- Coloured outer skin of an instrument's sloping control panel, touched with gloves and wiped with water or 70% ethanol.
- Datum: x = 0 at the panel's middle; y = 0 at its upper edge, positive up the slope. The panel is flat over 166 mm of width, from y = -2 to -84.
- It lies on a clear film, 0.125 mm thick, that seals the panel. The film must stay visible over lamps and digits, and free to flex over the key.
- Lamps, 4 mm, in 4.4 mm panel holes at x = -31, -14.5 and 2, y = -38.5.
- Display window, 45 x 23 mm, at (-14.5, -56). Its joint with the panel should be hidden.
- Key, in an 18 mm panel hole at (61, -58).
- Encoder bush, 7 mm, at (41, -36), under a 31 mm knob.
- Power switch at (-62, -53); its bezel, 15 wide x 21 mm, rests on this skin.
- One per instrument, 2,000 a year.

PET foil of 0.25 mm stands up to ethanol, and a steel-rule die cuts the outline and all openings in one stroke.

The skin measures 164 x 77 mm. That keeps it wholly on the flat of the panel, so no edge has to follow a bend and lift.

The key's opening is 19.5 mm, wider than the panel hole. The clear film then flexes alone. With this skin bonded over it the stack would be 0.375 mm instead of 0.125 mm thick, and 3³ = 27 times as stiff to bend.

The display opening is 41 x 19 mm, so the skin covers 2 mm of the window's border all round and hides the joint. Lamp openings are 6 mm, clear of the 4.4 mm holes below. The web between lamps and display is 5 mm, enough to cut and handle.

The switch opening, 13.4 x 20.4 mm, disappears under the bezel. The 8 mm encoder hole disappears under the knob.

CAD program (CadQuery, mm):

```python
"""Overlay. The membrane front's outer layer, laminated on the film."""

import cadquery as cq

OVERLAY = (164, 77)
OVERLAY_Y = -44.5
OVERLAY_T = 0.25
ROCKER_AT = (-62, -53)
ROCKER_CUT = (13, 19.2)
DISPLAY_AT = (-14.5, -56)
VIEW = (41, 19)
LAMP_D, LAMP_PITCH, LAMP_Y = 4, 16.5, -38.5
LAMPS = [(DISPLAY_AT[0] + k * LAMP_PITCH, LAMP_Y) for k in (-1, 0, 1)]
KNOB_AT = (41, -36)
KEY_AT = (61, -58)
KEY_D = 17
FOIL_CUT, FOIL_HOLE = (ROCKER_CUT[0] + 0.4, ROCKER_CUT[1] + 1.2), 8  # under the rocker's bezel and the knob


foil = (
    cq.Workplane("XY")
    .pushPoints([(0, OVERLAY_Y)])
    .rect(*OVERLAY)
    .extrude(OVERLAY_T)
    .edges("|Z")
    .fillet(1)
    .pushPoints([ROCKER_AT])
    .rect(*FOIL_CUT)
    .cutBlind(OVERLAY_T)
    .pushPoints([KNOB_AT])
    .circle(FOIL_HOLE / 2)
    .cutBlind(OVERLAY_T)
)

view = (
    cq.Workplane("XY")
    .pushPoints([DISPLAY_AT])
    .rect(*VIEW)
    .extrude(OVERLAY_T)
    .edges("|Z")
    .fillet(2.5)
)

overlay = foil.cut(view)
for places, d in ((LAMPS, LAMP_D + 2), ([KEY_AT], KEY_D + 2.5)):
    overlay = overlay.pushPoints(places).circle(d / 2).cutBlind(OVERLAY_T)

result = overlay
```
